- Upright wall in a foam cutter's knife frame, between wheel housing and guide arm. It holds one end of the beam that ties the frame's two halves.
- Datum: the cutting run of the band, which crosses the wall at right angles. The band is 3.2 x 0.35, twists as it runs, and goes in from the front as a closed loop. The return run is 1380 above.
- Behind: the frame's plate, 110 away.
- Around: the housing's inner faces, 113.5 in front, 63.5 below and 1455.5 above.
- Tie beam: 60 x 100, centred 36 behind and 1395 above, with four M8 threads at 28 x 64 and cables through its middle. More cables pass 60 behind, 155 above.
- A guard's tongue, 20 wide, rests 74 in front, at height 1445. A 3 mm cover tab, 30 high, lies against the housing's front at height 105.
- Load: about 200 N of beam weight and 190 N of band pull.
- 80 a year.

This is a wall with many openings and little load, so it is one flat laser-cut plate in 5 mm S235, welded to the frame's plate. It measures 223 x 1518 mm and stops 0.5 mm short of the housing, which has to close over it.

The band passes through two 10 mm holes. They leave 3.4 mm round a 3.2 mm band, whichever way it is twisted. From each hole a 5 mm slit runs to the front edge, so the closed band slides in flat without cutting the wall in two.

Four 9 mm holes take the tie beam's M8 screws. Between them, and again lower down, a 32 mm hole lets cables through with a grommet.

Two notches serve the covers. One in the top edge is 22 mm wide and 10 mm deep, and the guard's tongue rests on its floor. One in the front edge is 34 mm high and clears the cover's tab.

The plate is flat, so the left one is the right one turned over. Its edges are broken by 0.3 mm.

The model, in CadQuery:

```python
"""Frame rib, drawn lying flat: x points to the back and y up, and the band's cutting run goes through the origin."""

import cadquery as cq


def row(pitch, count, middle=0):
    return [middle + pitch * (k - (count - 1) / 2) for k in range(count)]


def grid(across, up, x=0, y=0):
    return [(u, v) for u in row(across, 2, x) for v in row(up, 2, y)]


CLEAR = {3: 3.4, 4: 4.5, 5: 5.5, 6: 6.6, 8: 9, 10: 11, 12: 13.5, 14: 15.5}
SHEET = 1.5  # the housing's sheet
EDGE_BREAK = 0.3  # brushed off the cut edges of sheet and tube that a hand meets
CABLE_HOLE = 32
LIFT_RAIL = dict(length=2120, width=34, height=29, waist=25, pitch=80, count=27, hole=9, head=14, sink=12, bed=7)  # profile rail 35
LIFT_BLOCK_H = 48
BAND_Y, BAND_Z = -170, 695
BAND_T = 0.35
HOUSE_Z = 630
HOUSE_H = 1522
HOUSE_D = 230
BACK_Y, FRAME_T, RIB_T, COVER_GAP = -LIFT_RAIL["bed"] - LIFT_BLOCK_H, 5, 5, 2
FRAME_Y, FACE_Y = BACK_Y - FRAME_T, BACK_Y - HOUSE_D
RIB_D = HOUSE_D - FRAME_T - 2 * SHEET
COVER_TAB = (50, 30, 3)
ARM_TAB, GUARD_TONGUE, GUARD_TONGUE_Y = (1425, 800), (20, 8), -244  # a shut housing traps the arm cover and the band guard by these
TIE = (60, 100, 4)
TIE_Y = -134
TIE_Z = 2090
TIE_SCREWS = (28, 64)
ARM_CABLE = (-110, 850)
RIB_CABLES = [(TIE_Y, TIE_Z), ARM_CABLE]
WHEEL_D = 254
TYRE_T = 3
BAND_R = WHEEL_D / 2 + TYRE_T + BAND_T / 2
HUB_PITCH = 1120
HUB_Z = (BAND_Z + BAND_R, BAND_Z + BAND_R + HUB_PITCH)


def shifted(x, y):
    """The sketch plane of a plate whose own origin lies at x, y of the sizes."""
    return cq.Workplane("XY", origin=(-x, -y, 0))


def band_gate(plate, z, d, gap):
    """A hole round the band, and the slit to the front by which it is changed"""
    return (
        plate
        .pushPoints([(BAND_Y, z)]).circle(d / 2).cutBlind(RIB_T)
        .pushPoints([(BAND_Y - HOUSE_D / 2, z)]).rect(HOUSE_D, gap).cutBlind(RIB_T)
    )


rib_h = HOUSE_H - 2 * COVER_GAP

part = (
    shifted(BAND_Y, BAND_Z)
    .pushPoints([(FRAME_Y - (RIB_D + 1) / 2, HOUSE_Z + COVER_GAP + rib_h / 2)])
    .rect(RIB_D + 1, rib_h)
    .extrude(RIB_T)
)
part = band_gate(part, BAND_Z, 10, RIB_T)
part = band_gate(part, HUB_Z[1] + BAND_R, 10, RIB_T)
part = (
    part
    .pushPoints([(GUARD_TONGUE_Y, TIE_Z + TIE[1])])
    .rect(GUARD_TONGUE[0] + 2, TIE[1])
    .cutBlind(RIB_T)
    .pushPoints([(FACE_Y + SHEET, ARM_TAB[1])])
    .rect(2 * COVER_TAB[2] + 2, COVER_TAB[1] + 4)
    .cutBlind(RIB_T)
)

# the outline is broken on both faces, the round holes stay as they are cut
part = part.faces("|Z").edges().chamfer(EDGE_BREAK)

result = (
    part
    .pushPoints(grid(*TIE_SCREWS, TIE_Y, TIE_Z)).circle(CLEAR[8] / 2).cutBlind(RIB_T)
    .pushPoints(RIB_CABLES).circle(CABLE_HOLE / 2).cutBlind(RIB_T)
)
```
